- Closes the service opening over the power terminals in a cargo drone's frame, so that no finger reaches 78 V.
- Datum: a point on the deck's outer face. The opening runs from x = -66 to 66 and y = 22 to 84 mm.
- M4 nuts sit in the deck at (-75, 38), (-75, 72) and (75, 55).
- Two power leads of 10.2 mm rise through the opening at (16, 35) and (16, 75). One signal lead of 4.5 mm rises at (-44, 55). All are connected before the cover goes on.
- The terminals lie about 40 mm below the deck, at x = -44, 0 and 44 in rows at y = 35 and 75.
- Outdoors, -20 to 45 °C. One cover faces up, the other down.
- 200 a year.

The leads are already landed when this cover is fitted, so plain holes won't do. I cut slots from the edges instead: two of 10.4 mm from the right for the power leads, and one of 5.4 mm from the left for the signal lead. The leads are laid in sideways. A slot of 10.4 mm is narrower than a 12 mm finger, but the cover alone doesn't keep fingers out. Beside its lead each power slot stays open for 45 mm, straight over the terminal at x = 44, and 40 mm is within a finger's reach. The outer tongue beyond y = 80 is only 7.3 mm wide and free at its end: 55 mm from its root, about 4 N spreads the slot by the missing 1.6 mm (PA12, 1700 MPa). So a closing piece goes on once the leads lie in their slots: a PA12 plate of 60 x 69 x 2.5 mm that lies on the cover from x = 22 to 82, with two ribs, 10 mm wide and 2 mm deep, that fill the power slots and keep it from turning. Only 0.9 mm of each slot stays open beside its lead. The right screw holds it too, and is an M4 x 10. The closing piece is printed beside the cover, ribs up, and hangs on it by two webs of 2 x 1 mm. At fitting the webs are cut, and the piece is turned over and laid on.

The cover is 164 x 69 x 2.5 mm, and the whole print, as modelled, 226 x 69 x 4.5 mm. It laps the opening by 3.5 mm along the long edges and by 16 mm at the ends, where the screws sit. The slots divide each end into tongues. The single screw on the right holds the tongue between the power leads, and the two on the left stand on either side of the signal slot.

PA12 insulates. Printed flat, cover and closing piece need no tool for 200 a year.

CAD program (OpenSCAD, mm):

```openscad
/*
Access cover and its closing piece.

As printed. The two power leads and the signal lead lie in the cover's slots;
the closing piece beside it is cut off, turned over and laid on, and fills the
power slots.
*/

$fn = 96;

// over the terminals
ACCESS_Y = [22, 84];
ACCESS_LAP = 3.5;
ACCESS_T = 2.5;
ACCESS_SCREWS = [[-75, 38], [-75, 72], [75, 55]];

BOARD_Y = 55;
TERMINAL_Y = 20;

CLOSER_X = 22;          // where the fitted closing piece begins, just beside the power leads
CLOSER_RIB = [10, 2];   // its ribs' width and depth
CLOSER_GAP = 2;         // its distance from the cover in the print

CLEAR_M4 = 4.5;
BUS_IN_X = -44;
ANGLE_LUG_X = 16;

eps = 0.01;

y0 = ACCESS_Y[0] - ACCESS_LAP;
y1 = ACCESS_Y[1] + ACCESS_LAP;
half = ACCESS_SCREWS[2][0] + 7;
rib_w = CLOSER_RIB[0];
rib_h = CLOSER_RIB[1];
near = half + CLOSER_GAP;
far = near + half - CLOSER_X;

module slab(x0, x1, y0, y1, z0, z1, r) {
    translate([x0 + r, y0 + r, z0])
        linear_extrude(z1 - z0)
            offset(r = r)
                square([x1 - x0 - 2 * r, y1 - y0 - 2 * r]);
}

module cover() {
    difference() {
        slab(-half, half, y0, y1, 0, ACCESS_T, 6);
        for (y = [BOARD_Y - TERMINAL_Y, BOARD_Y + TERMINAL_Y])
            slab(ANGLE_LUG_X - 5.2, 2 * half, y - 5.2, y + 5.2, -eps, ACCESS_T + eps, 5);
        slab(-2 * half, BUS_IN_X + 2.7, BOARD_Y - 2.7, BOARD_Y + 2.7, -eps, ACCESS_T + eps, 2.6);
    }
}

// the closing piece, ribs up
module closer() {
    slab(near, far, y0, y1, 0, ACCESS_T, 6);
    for (y = [BOARD_Y - TERMINAL_Y, BOARD_Y + TERMINAL_Y])
        translate([near, y - rib_w / 2, 0])
            cube([far - near, rib_w, ACCESS_T + rib_h]);
}

// webs, cut at fitting
module webs() {
    for (y = [BOARD_Y - 10, BOARD_Y + 10])
        translate([half - 1, y - 1, 0])
            cube([CLOSER_GAP + 2, 2, 1]);
}

difference() {
    union() {
        cover();
        closer();
        webs();
    }
    for (p = concat(ACCESS_SCREWS, [[near + 7, ACCESS_SCREWS[2][1]]]))
        translate([p[0], p[1], -eps])
            cylinder(d = CLEAR_M4, h = ACCESS_T + 2 * eps);
}
```
